This is the piece that pushes grease out at up to 276 bar, 22 times a minute, for years. We need 4,000 a year.

Distances are from the pump's shaft axis. A hardened ring, 42 mm across, circles the axis with a throw of 3.5 mm and pushes the inner end; its contact wanders 3.5 mm either side of the plunger's axis. At the inner end of the stroke that contact is at 17.5 mm.

The plunger slides in a honed 6 mm bore that begins at 33.5 mm. A 3 mm inlet hole there is centred at 60 mm, and it must be shut for the last 4.5 mm of the 7 mm stroke. The outlet ball hangs down to 67.3 mm.

A spring collar is pressed on from the outer end, up to 3 mm from the ring. It is 5 mm long, bored 6.1 mm, with a 7.4 mm countersunk mouth. Its spring pushes it toward the ring with 52 to 88 N.

At 276 bar the 28.3 mm² bore loads the plunger with 780 N. Rolling contact at one end and a near-perfect fit at the other call for 100Cr6, hardened and ground. Cold heading forms the head from wire and saves turning it down from thick bar.

The head is 10 mm wide and 3 thick, so the contact stays on its flat even 3.5 mm off centre. That offset comes at mid-stroke, where the spring adds 70 N, and bends the shank: 850 × 3.5 / 21.1 mm³ = 141 MPa, plus 28 MPa of compression, which is easy for hardened steel.

The shank is 5.992 mm, for 0.008 mm of play. At 41.5 mm long its tip starts at 59 mm, closes the inlet at 61.5, and stops at 66, short of the ball.

A 6.13 mm neck grips the collar by 0.03 mm, and the collar slides freely over the shank to reach it. The 0.5 mm radius under the head fits in the collar's countersink.

CAD program (OpenSCAD, mm):

```openscad
// Plunger: z runs outward from the head's face on the ring, which is 17.5 mm from the pump's shaft axis at the inner end of the stroke.

$fn = 96;

BORE = 6;
PLUNGER_PLAY = 0.008;
PLUNGER_L = 41.5;
HEAD_D = 10;
HEAD_H = 3;
HEAD_ROUND = 0.2;
RETAINER_L = 5;
RETAINER_BORE = 6.1;
PLUNGER_NECK = RETAINER_BORE + 0.03;
NECK_ROUND = 0.5;

// Points of an arc about c, from angle a to angle b.
function arc(c, r, a, b, steps = 16) =
    [for (i = [0:steps]) let (t = a + (b - a) * i / steps) c + r * [cos(t), sin(t)]];

// The half section of the plunger, with its head rounded and its neck filleted.
module half() {
    polygon(concat(
        [[0, 0]],
        arc([HEAD_D / 2 - HEAD_ROUND, HEAD_ROUND], HEAD_ROUND, -90, 0),
        arc([HEAD_D / 2 - HEAD_ROUND, HEAD_H - HEAD_ROUND], HEAD_ROUND, 0, 90),
        arc([PLUNGER_NECK / 2 + NECK_ROUND, HEAD_H + NECK_ROUND], NECK_ROUND, 270, 180),
        [
            [PLUNGER_NECK / 2, HEAD_H + RETAINER_L],
            [(BORE - PLUNGER_PLAY) / 2, HEAD_H + RETAINER_L],
            [(BORE - PLUNGER_PLAY) / 2, PLUNGER_L],
            [0, PLUNGER_L]
        ]
    ));
}

module plunger() {
    rotate_extrude() half();
}

plunger();
```
